In a hand pasta cutter this roller takes 2 N m and endways push and pull from the crank, shears dough 0.5 to 1.2 mm thick into strands of 1.5 ±0.1 mm, and can pass all its torque to a gear. From midway between the side plates, positive toward the crank, their inner faces lie at ±72.5 mm, and they are 1.5 mm thick with a 12 mm hole at the crank end and a 10 mm hole at the other; an 18 mm roller, free endways, runs parallel at 17 mm, its 48 lands 1.42 mm wide and centred every 3 mm from −69.75 to +71.25. Under each roller a spring-steel comb, also free endways, presses a 1.2 mm wide tooth on the floor of every groove. Outside the far plate goes a gear 8 mm long with a 13 mm hub and an 8 mm bore with a flat 3 mm from its centre, while the crank needs a mouth at +88.5, a 7.5 mm bore, two notches 2.5 mm wide and 10 mm across, and 10 mm of engagement; 40,000 a year, brushed clean.

I turn it from C45 bar and nickel plate it. Grooves of 1.58 mm match the other roller's lands and become 1.55 mm with 15 µm of plating. The 18 mm outside gives 1 mm of overlap, and the 13 mm floors leave 1.5 mm under each opposing land for a 1.2 mm strand.

The socket journal is 11.88 mm, with 0.8 mm of wall outside the notch corners, its weak spot. Each lug pushes with 2000 / (2 × 4.375) = 229 N, or 18 MPa over 1.25 × 10 mm. The notches are 12 mm deep and the bore 15 mm, so broaching chips have somewhere to go.

At the gear end a 15 mm shoulder stands 0.05 mm off the plate and takes the crank's push. A 9.88 mm journal passes through, and a 7.92 mm seat with a flat drives the gear. A circlip groove beyond it lets the gear's hub take the pull.

CAD program (FreeCAD, mm):

```python
"""Drive roller."""

import FreeCAD as App
import Part
from FreeCAD import Vector
from math import radians, tan

STRAND = 1.5
PITCH = 2 * STRAND
LANDS = 48
ROLLER_D, ROOT_D = 18, 13
GROOVE_W = 1.58  # a land has 0.05 of play on each side once both rollers are plated
LAND_END = (LANDS * PITCH + STRAND - GROOVE_W) / 2
HALF = 72.5  # to the inner face of a side plate
DRIVE_FLOAT = 0.05  # the drive roller's shoulder and gear straddle the gear plate, which takes the crank's push and pull
END_FLOAT = 0.3  # the driven roller and the combs float and follow the grooves, so no thrust crosses the lands
SHOULDER = HALF - END_FLOAT
SHOULDER_D = 15  # thrust face behind the last land
BEARING_D, SOCKET_BEARING_D, PLAY = 10, 12, 0.12  # plating takes 0.05 of the play
SOCKET_D, SOCKET_L = 7.5, 15  # takes the tip of the pasta machine's crank
SOCKET_POINT = SOCKET_D / 2 * tan(radians(20))  # left by the drill
NOTCH_W, NOTCH_SPAN, NOTCH_L = 2.5, 10, 12  # for the crank's two lugs
CHAMFER = 0.4
GEAR_W, GEAR_BORE, GEAR_FLAT = 8, 8, 3
SEAT_PLAY = 0.08  # the gear slips on: the flat drives it and a circlip holds it
SEAT_D, SEAT_FLAT = GEAR_BORE - SEAT_PLAY, GEAR_FLAT - SEAT_PLAY / 2
CLIP_T, CLIP_GROOVE_D, CLIP_GROOVE_W, CLIP_EDGE = 0.8, 7.6, 0.9, 1.2  # DIN 471 8 x 0.8
CLIP_PLAY = 0.15  # room for the scatter of a sintered gear's width
CLIP_END = GEAR_W + CLIP_PLAY + CLIP_T  # from the seat's shoulder to the groove's outer flank
SEAT_L = CLIP_END + CLIP_EDGE
PLATE_T = 1.5
CAP_END = 88.5


def grooves(last_land):
    """The middle of each groove along a roller that ends in a land at +z (1) or at -z (-1)."""
    return [(k - (LANDS - 1) / 2) * PITCH - last_land * STRAND / 2 for k in range(LANDS)]


def gear_at(end_float):
    """From the middle to the hub of a roller's gear."""
    return HALF + PLATE_T + end_float


def ring(outer_r, inner_r, width, z):
    """A ring around the axis, from z upwards."""
    base = Vector(0, 0, z)
    return Part.makeCylinder(outer_r, width, base).cut(Part.makeCylinder(inner_r, width, base))


def roller_body(last_land, end_float):
    """Lands and grooves, with the journal and the gear's seat at the -z end."""
    seat = -gear_at(end_float)
    body = Part.makeCylinder(ROLLER_D / 2, 2 * LAND_END, Vector(0, 0, -LAND_END))
    for side, length in ((1, SHOULDER), (-1, HALF - end_float)):
        diameter = SHOULDER_D if side == last_land else ROOT_D
        body = body.fuse(Part.makeCylinder(diameter / 2, length, Vector(0, 0, min(0, side * length))))

    groove = ring(ROLLER_D, ROOT_D / 2, GROOVE_W, -GROOVE_W / 2)
    body = body.cut([groove.translated(Vector(0, 0, z)) for z in grooves(last_land)])
    body = body.removeSplitter()

    journal = Part.makeCylinder((BEARING_D - PLAY) / 2, -seat, Vector(0, 0, seat))
    gear_seat = Part.makeCylinder(SEAT_D / 2, SEAT_L, Vector(0, 0, seat - SEAT_L))
    end_face = min(gear_seat.Faces, key=lambda f: f.CenterOfMass.z)
    gear_seat = gear_seat.makeChamfer(CHAMFER, end_face.Edges)
    clip_groove = ring(SEAT_D, CLIP_GROOVE_D / 2, CLIP_GROOVE_W, seat - CLIP_END)
    flat = Part.makeBox(SEAT_D, SEAT_D, SEAT_L, Vector(-SEAT_D / 2, SEAT_FLAT, seat - SEAT_L))
    return body.fuse(journal).fuse(gear_seat).cut(clip_groove).cut(flat)


socket_end = CAP_END - SOCKET_L
socket = Part.makeCylinder(SOCKET_D / 2, SOCKET_L, Vector(0, 0, socket_end)).fuse(
    Part.makeCone(0, SOCKET_D / 2, SOCKET_POINT, Vector(0, 0, socket_end - SOCKET_POINT))
)
notch = Part.makeBox(
    NOTCH_W, NOTCH_SPAN, NOTCH_L, Vector(-NOTCH_W / 2, -NOTCH_SPAN / 2, CAP_END - NOTCH_L)
)

roller = roller_body(-1, DRIVE_FLOAT)
roller = roller.fuse(Part.makeCylinder((SOCKET_BEARING_D - PLAY) / 2, CAP_END))
roller = roller.cut(socket).removeSplitter()
cap_face = max(roller.Faces, key=lambda f: f.CenterOfMass.z)
roller = roller.makeChamfer(CHAMFER, cap_face.Edges)
roller = roller.cut(notch).removeSplitter()

result = roller
Part.show(result)
```
